This wall closes the back of a truck's electrical cabinet, from 287 to 927 mm above the floor, between side covers that end 422 mm either side of the centre. As (distance from centre, height), M5 threads wait behind it at ±411 (297, 502, 689, 917), ±160 (917) and ±100 (660); a guard is screwed on through it at ±232 (330, 560). Lift brackets stand out through it, up to ±216 and 533 high. They are welded to a steel plate that lies against the wall's inner face, out to ±250 and from 50 to 700 high, and closes the cabinet there. An isolator at (+355, 865) and a charging socket at (+355, 630) each pass a 44 mm round body through it, with four M5 screws on a 48 mm square. The bays behind, centred at ±335, each need 40 cm² of air opening between 680 and 830. It carries no other load; 100 a year.

Everything here lies in one plane, so a flat sheet does it: 842 x 640 mm of 1.9 mm DC01, laser cut and powder coated. It leaves 1 mm to each side cover.

A notch 444 wide and 273 high, open at the bottom, clears the lift brackets by 6 mm at the sides. Being open, it lets the wall drop in from above with the brackets already in place. Its upper corners have a 5 mm radius.

Fixing holes are 6.5 mm for M5, since the threads sit in welded frames that vary. The isolator's and socket's own screws get 5.5 mm, round 45 mm openings. Ten slots of 100 x 5 mm behind each bay give 49 cm² of air, with 9 mm of steel between them. The sheet is too long to tumble, so outline, slots and the two 45 mm openings are broken 0.3 mm by hand, before the wall is coated. The openings need it because no bezel covers them, and a hand turns the isolator's knob 0.5 mm from an edge that the laser leaves sharp.

The model, in CadQuery:

```python
"""Rear wall, drawn lying flat: x from the truck's centre, y up from the floor (called z in the names and comments below), thickness along z from the outer face."""

import cadquery as cq

SKIN = 1.9
CLEAR = {3: 3.4, 4: 4.5, 5: 5.5, 6: 6.6, 8: 9, 10: 11, 12: 13.5}  # clearance holes, ISO 273 medium
ROOMY = {5: 6.5, 6: 7.5}  # for screws that go into a weldment
EDGE_BREAK = 0.3  # cut edges are broken by hand; it is drawn on the thin covers only
SIDES = (-1, 1)
PANEL_BOTTOM = 287
PANEL_TOP = 927
GAP = 1
SEAM_X = 421.5
PANEL_SCREW_X = 411
RAIL_SCREW_X = 160
RAIL_Z = (297, 689, 917)
PANEL_SCREW_Z = (RAIL_Z[0], 502, *RAIL_Z[1:])
REAR_WALL_NOTCH = (222, 560)  # half width, top
WALL_SCREW, GUARD_SCREW_X, GUARD_SCREW_Z = (100, 660), 232, (330, 560)  # (x, z)
VENT_AT, VENT_SLOT, VENT_PITCH, VENT_SLOTS = (335, 755), (100, 5), 14, 10
ISOLATOR_AT, ISOLATOR_KNOB, ISOLATOR_SCREWS = (355, 865), 44, (48, 48)  # (x, z) on the rear wall, where a hand reaches it
SERVICE_AT = (ISOLATOR_AT[0], 630)  # the service charging socket, in a like cut-out
CORNER = 5  # the notch's upper corners


def pattern(across, along):
    """Two or four holes about a middle."""
    return sorted({(a * across / 2, b * along / 2) for a in SIDES for b in SIDES})


REAR_SCREWS = [(s * PANEL_SCREW_X, z) for s in SIDES for z in PANEL_SCREW_Z] + [(s * RAIL_SCREW_X, RAIL_Z[2]) for s in SIDES]
WALL_SCREWS, GUARD_SCREWS = [(s * WALL_SCREW[0], WALL_SCREW[1]) for s in SIDES], [(s * GUARD_SCREW_X, z) for s in SIDES for z in GUARD_SCREW_Z]


def deburred(sheet, edge_break):
    """A cover with its outline, slots and the isolator's and socket's openings broken on both faces; with 0, as the laser leaves it. The small round holes stay sharp, since screw heads hide them."""
    if not edge_break:
        return sheet
    return (
        sheet.faces("|Z")
        .edges()
        .filter(lambda e: not e.IsClosed() or e.radius() > ISOLATOR_KNOB / 2)
        .chamfer(edge_break)
    )


half, top = REAR_WALL_NOTCH
openings = [ISOLATOR_AT, SERVICE_AT]
opening_screws = [(x + dx, z + dz) for x, z in openings for dx, dz in pattern(*ISOLATOR_SCREWS)]
vents = [(s * VENT_AT[0], VENT_AT[1] + (i - (VENT_SLOTS - 1) / 2) * VENT_PITCH) for s in SIDES for i in range(VENT_SLOTS)]

notch = (
    cq.Workplane("XY")
    .moveTo(0, PANEL_BOTTOM)
    .rect(2 * half, 2 * (top - PANEL_BOTTOM))
    .extrude(SKIN)
    .edges("|Z")
    .fillet(CORNER)
)

wall = (
    cq.Workplane("XY")
    .moveTo(0, (PANEL_BOTTOM + PANEL_TOP) / 2)
    .rect(2 * SEAM_X - GAP, PANEL_TOP - PANEL_BOTTOM)
    .extrude(SKIN)
    .edges("|Z")
    .fillet(1)
    .cut(notch)
)
wall = wall.cut(
    cq.Workplane("XY").pushPoints(REAR_SCREWS + WALL_SCREWS + GUARD_SCREWS).circle(ROOMY[5] / 2).extrude(SKIN)
)
wall = wall.cut(cq.Workplane("XY").pushPoints(openings).circle(ISOLATOR_KNOB / 2 + 0.5).extrude(SKIN))
wall = wall.cut(cq.Workplane("XY").pushPoints(opening_screws).circle(CLEAR[5] / 2).extrude(SKIN))
wall = wall.cut(cq.Workplane("XY").pushPoints(vents).slot2D(*VENT_SLOT).extrude(SKIN))  # cooling slots behind both bays

result = deburred(wall, EDGE_BREAK)
```
